- Turns the outermost of three concentric shafts in a robot's wrist gearbox, and carries the rear bearing of the shaft inside it.
- Datum: the rear face of the outer tube's own bearing. All distances count rearward from there.
- That bearing is held by a DIN 472 circlip for an 80 mm bore, 2.5 thick. This part bears on the inner ring.
- Outer tube: 50 mm, ending at 29, with a key 8 × 5 × 25 centred at 14.5 that stands 1.9 out.
- Inner shaft's bearing: 55 outside, from 31 to 41, with a circlip behind it.
- The next gear's hub begins at 46.
- Driving pinion: module 2, 31 teeth, 20°, 90 mm between centres, teeth from 26 to 46.
- Up to 76 N m, about 1,600 rpm, in grease.
- 200 a year.

With 31 teeth on the pinion and 90 mm between centres, the gear has 59 teeth and is 122 mm across. Its teeth run from 28 to 45 mm, inside the pinion's width and 1 mm short of the next hub.

One piece does two jobs. The front bore of 50 mm fits the tube. The rear bore of 55 holds the inner shaft's bearing against the 2.5 mm step between them, with a circlip groove behind. Both bores are ground after hardening, so the two shafts run true to each other.

The hub is 70 mm across, which leaves 7.9 mm over the keyway. Its last 4 mm narrow to 60, so that it reaches the inner ring through the circlip. An M6 set screw over the keyway bears on the key and stops the gear from creeping.

At 76 N m the key carries 3 kN on 17 × 1.9 mm, about 94 MPa. 16MnCr5, hobbed and case-hardened, gives hard teeth on a tough core.

The model, in CadQuery:

```python
"""J4 gear. Z runs forward along the shafts; the brief's datum is at z = 222, and its distances count from there toward -Z."""

import math
import cadquery as cq

LEAD = 0.5  # lead-in of seats and spigots
CIRCLIP = {55: (58, 2, 2.15, 5)}  # DIN 472: groove, thickness, groove width, band
BEARING = {6907: (35, 55, 10)}
BACKLASH = 0.08  # off each tooth

# A parallel key to DIN 6885, and the depths of its seats in shaft and hub: width, height, length, in shaft, in hub
FLAT_KEY = (8, 5, 25, 3.1, 2.1)  # the low form, for tubes


def polar(radius, angle):
    return cq.Vector(radius * math.cos(math.radians(angle)), radius * math.sin(math.radians(angle)), 0)


WRIST_MODULE = 2
WRIST_TEETH = {4: (31, 59)}  # pinion, gear
GEAR_PLANE, GEAR_WIDTH = {4: 186}, 16
J4_BEARING_AT = 222


def teeth(module, count, start, end):
    """A 20 degree involute wheel with a tooth on +X."""
    pitch, alpha = module * count / 2, math.radians(20)
    base, root, tip = pitch * math.cos(alpha), pitch - 1.25 * module, pitch + module
    foot = max(base, math.hypot(pitch - module, module / math.tan(alpha)) if count > 17 else base)

    def half(radius):
        roll = math.acos(base / radius)
        return math.degrees((math.pi / 2 - BACKLASH / module) / count + math.tan(alpha) - alpha - math.tan(roll) + roll)

    step, middle = 360 / count, (foot + tip) / 2
    land = min(half(foot) + math.degrees(0.52 * module / root), step / 2 - math.degrees(0.05 * module / root))
    edges = []
    for k in range(count):
        at = k * step
        left, right = (
            (
                cq.Edge.makeTangentArc(
                    polar(root, at + side * land),
                    polar(1, at + side * (land - 90)),
                    polar(foot, at + side * half(foot)),
                ),
                cq.Edge.makeThreePointArc(*[polar(r, at + side * half(r)) for r in (foot, middle, tip)]),
            )
            for side in (-1, 1)
        )
        top = cq.Edge.makeLine(polar(tip, at - half(tip)), polar(tip, at + half(tip)))
        gap = cq.Edge.makeLine(polar(root, at + land), polar(root, at + step - land))
        edges += [*left, top, *reversed(right), gap]
    outline = cq.Wire.assembleEdges(edges)
    return cq.Workplane("XY").newObject([outline]).toPending().extrude(end - start).translate((0, 0, start))


J5_BEARING_AT = 181
J4_GEAR_BACK, J4_HUB, J4_KEY_AT = 177, 70, 207.5

front, bearing_end = GEAR_PLANE[4] + GEAR_WIDTH / 2, J5_BEARING_AT + BEARING[6907][2]

hub = (
    cq.Workplane("XY", origin=(0, 0, front))
    .circle(J4_HUB / 2)
    .extrude(J4_BEARING_AT - 4 - front)
    .faces(">Z")
    .chamfer(0.5)
    .faces(">Z")
    .workplane()
    .circle(60 / 2)
    .extrude(4)
)

# Tube bore, bearing seat and circlip groove
tube, seat = 50 / 2, BEARING[6907][1] / 2
groove, _, groove_width, _ = CIRCLIP[55]
bore = (
    cq.Workplane("XZ")
    .polyline([
        (0, J4_GEAR_BACK),
        (seat + LEAD, J4_GEAR_BACK),
        (seat, J4_GEAR_BACK + LEAD),
        (seat, J5_BEARING_AT - groove_width),
        (groove / 2, J5_BEARING_AT - groove_width),
        (groove / 2, J5_BEARING_AT),
        (seat, J5_BEARING_AT),
        (seat, bearing_end),
        (tube, bearing_end),
        (tube, J4_BEARING_AT - LEAD),
        (tube + LEAD, J4_BEARING_AT),
        (0, J4_BEARING_AT),
    ])
    .close()
    .revolve(360, (0, 0, 0), (0, 1, 0))
)

# Broached on the +X side of the bore
key_width, _, _, _, key_in_hub = FLAT_KEY
keyway = cq.Workplane("XY", origin=(0, 0, bearing_end)).box(
    tube + key_in_hub, key_width, J4_BEARING_AT - bearing_end, centered=(False, True, False)
)

# The tapped M6 hole over the hub's keyway
set_screw_hole = (
    cq.Workplane("YZ", origin=(J4_HUB / 2, 0, J4_KEY_AT))
    .circle(6 / 2)
    .extrude(-(J4_HUB / 2 - tube - key_in_hub + 1))
)

result = (
    teeth(WRIST_MODULE, WRIST_TEETH[4][1], J4_GEAR_BACK, front)
    .union(hub)
    .cut(bore)
    .cut(keyway)
    .cut(set_screw_hole)
)
```
